We need a top for the housing that covers the stacker's lift motor. Datum: truck's centreline at the cable posts' rear faces, x forward, y left.

The housing's wall is 1.9 mm sheet. Its outside runs from (97, ±264) to (488, ±72), with 75 mm corners at the nose. Behind it the lid must also cover the mast's top, back to a rear cover whose outer face is at x = -25. That cover has M6 nuts at (-2, ±130). The left post's inner side is at y = 205. On the right stands a scanner's box, from x = -36 to 120 and outward from y = -198. The housing's wall is cut away round it, so at the lid's height its right side starts only at x = 122.

A radio antenna with a 22 mm neck, reaching 18 mm down, has to sit on top. The motor and gearbox lie 16 mm below the lid, within 75 mm of the centreline. Indoor dust only. Sixty a year.

The lid is one flat sheet of 1.9 mm DC01, laser-cut and welded inside the wall's top edge. Its front outline follows the wall's inner side, so the seam can be ground flush.

The rear part is narrower, since it has to pass between its neighbours: 2 mm from the left post, 4 mm from the scanner's box, and 2 mm ahead of that box where the lid widens again. It ends flush with the rear cover, and two 6.6 mm holes take the screws into that cover's nuts.

The antenna goes to (150, 100) in a 22.3 mm hole. On the centreline its neck and cable would have no room above the motor, which is only 16 mm down; 100 mm to the side, neck and nut pass beside it. On top of the steel housing it also has a clear view to most sides.

Outer edges get a 0.4 mm break.

The part in CadQuery (millimetres):

```python
"""Head lid."""

import math

import cadquery as cq

SHROUD_T = 1.9
SKIN_T = 3.04
CLEAR = {3: 3.4, 4: 4.5, 5: 5.5, 6: 6.6, 8: 9, 10: 11, 12: 13.5}
BUTTON_HOLE = 22.3
EDGE_BREAK = 0.4  # at 45 degrees, on the cut edges that a hand meets
SEAM = 2
RAIL_X = -22
POST_D = 95
POST_Y = (205, 345)
HEAD_X, HEAD_Y, HEAD_NOSE, HEAD_NOSE_Y, HEAD_R = POST_D + SEAM, 264, 488, 72, 75
ANTENNA_AT = (150, 100)
BACK_Y = 194
BACK_HOLES = (-130, 130)
LID_X = -2
NAV_X = 42
NAV_BOX = 156

run, rise = HEAD_NOSE - HEAD_X, HEAD_Y - HEAD_NOSE_Y
slant = math.hypot(run, rise)


def wall_y(x):
    """Half the width of the room inside the head's wall, at x."""
    return HEAD_Y - (x - HEAD_X) * rise / run - SHROUD_T * slant / run


rear = RAIL_X - SKIN_T
nose = HEAD_NOSE - SHROUD_T
shoulder = HEAD_X - SHROUD_T * rise / slant
post_side = POST_Y[0] - SEAM
nav_side = NAV_X + NAV_BOX / 2 + SEAM

lid = (
    cq.Workplane("XY")
    .polyline([
        (nav_side, -wall_y(nav_side)),
        (nose, -wall_y(nose)),
        (nose, wall_y(nose)),
        (shoulder, wall_y(shoulder)),
        (HEAD_X, post_side),
        (rear, post_side),
        (rear, -BACK_Y),
        (nav_side, -BACK_Y),
    ])
    .close()
    .extrude(-SHROUD_T)
)

# rounded corners of the plan
lid = lid.edges("|Z and >X").fillet(HEAD_R)
lid = lid.edges(cq.selectors.NearestToPointSelector((HEAD_X, post_side, -SHROUD_T / 2))).fillet(1)
lid = lid.edges(cq.selectors.NearestToPointSelector((nav_side, -BACK_Y, -SHROUD_T / 2))).fillet(2)

# all round the top, and at the rear of the underside
lid = (
    lid.edges(">Z or <Z")
    .filter(lambda e: e.Center().z > -SHROUD_T / 2 or e.Center().x < nav_side + SEAM)
    .chamfer(EDGE_BREAK)
)

lid = (
    lid.faces(">Z")
    .workplane(origin=(0, 0, 0))
    .pushPoints([(LID_X, y) for y in BACK_HOLES])
    .hole(CLEAR[6])
    .faces(">Z")
    .workplane(origin=(0, 0, 0))
    .pushPoints([ANTENNA_AT])
    .hole(BUTTON_HOLE)
)

result = lid
```
